In a robot's base, a cable bundle 13.4 mm thick rolls round the vertical waist joint as it turns 160 degrees each way, and it must not rub on the rough casting or reach the joint's stop bolt. Measured from the joint's axis and from the machined floor of the trough, the bundle runs at 59.5 mm radius and reaches up to 87 mm; a smooth drum of 51.5 mm radius stands inside it. The floor ends at 70 mm radius and the cast wall begins at 74. Behind x -60 the casting is open up to 77 mm height, floor and all, to let the bundle in. The bolt's head sweeps down to 91 mm height and in to 68 mm radius. The bundle enters from the rear (-x), 12 mm up. The floor has M3 threads at x -45.6, y -32.9, where a cable tie is also held, and at x -29.8, y 51.5. Fifty a year.

The bundle needs a smooth outer wall and a floor, and the drum already serves as the inner wall. One thin ring with an L section does both.

The wall's inner radius is 67.5 mm, which leaves the bundle just over 1 mm. Its outer radius of 69 mm fits the 70 mm floor; at the open rear the ring overhangs by up to 9 mm, where the bundle passes above it. It rises to 89 mm, above the bundle and 2 mm under the stop bolt's head.

A window in the rear of the wall, 82 mm across and 30 mm high, lets the bundle in and leaves the floor whole. Wall and floor are 1.5 mm thick, as they only guide. Two 3.4 mm holes take the M3 screws, and one of these also holds the tie.

Fifty such rings a year do not justify a mould, so it is sintered in PA12, floor down. Nylon is also kind to moving cable jackets once it is smooth, but sintering leaves it grainy, so the ring must be vapour-smoothed before it is fitted.

The model, in CadQuery:

```python
"""Loop guide. Keeps the harness off the cast wall and out of the way of the waist joint's stop bolt; the harness comes in by its window.
z counts from the underside of the robot's base, so the machined floor of the trough is at z = 58"""

import math
import cadquery as cq

CLEAR = {3: 3.4, 4: 4.5, 5: 5.5, 6: 6.6, 8: 9}
SQUEEZE = 0.4
TIE_SCREW = (5, 9)
TIE_SADDLE = 2.5


def polar(r, angle, at=(0, 0)):
    return (at[0] + r * math.cos(math.radians(angle)), at[1] + r * math.sin(math.radians(angle)))


def tie_height(bundle):
    """From a tie's base to the middle of its bundle."""
    return TIE_SADDLE + (bundle - SQUEEZE) / 2


LOOP_BUNDLE = 13.4
LOOP_R = 59.5
LOOP_HIGH = tie_height(LOOP_BUNDLE)
LOOP_START = 225
DRUM_D, GUIDE_D, GUIDE_SEAT, GUIDE_TOP, GUIDE_WALL = 103, 138, 58, 147, 1.5
LOOP_FLOOR, LOOP_CLAMP_R = GUIDE_SEAT + GUIDE_WALL, DRUM_D / 2 + LOOP_HIGH
LOOP_CLAMP_AT = polar(TIE_SCREW[1], LOOP_START - 90, polar(LOOP_CLAMP_R - TIE_SCREW[0], LOOP_START))
GUIDE_TAPS = [LOOP_CLAMP_AT, polar(LOOP_R, 120)]

inner, outer = DRUM_D / 2 + 0.3, GUIDE_D / 2

guide = (
    cq.Workplane("XZ")
    .polyline([(inner, GUIDE_SEAT), (outer, GUIDE_SEAT), (outer, GUIDE_TOP), (outer - GUIDE_WALL, GUIDE_TOP), (outer - GUIDE_WALL, LOOP_FLOOR), (inner, LOOP_FLOOR)])
    .close()
    .revolve(360, (0, 0), (0, 1))
)

window = (
    cq.Workplane("XY")
    .box(outer + 1 - 30, 56 + 26, 30, centered=False)
    .edges("|X")
    .fillet(4)
    .translate((-outer - 1, -56, LOOP_FLOOR))
)
guide = guide.cut(window)

screw_holes = (
    cq.Workplane("XY", origin=(0, 0, GUIDE_SEAT))
    .pushPoints(GUIDE_TAPS)
    .circle(CLEAR[3] / 2)
    .extrude(GUIDE_WALL)
)
guide = guide.cut(screw_holes)

result = guide
```
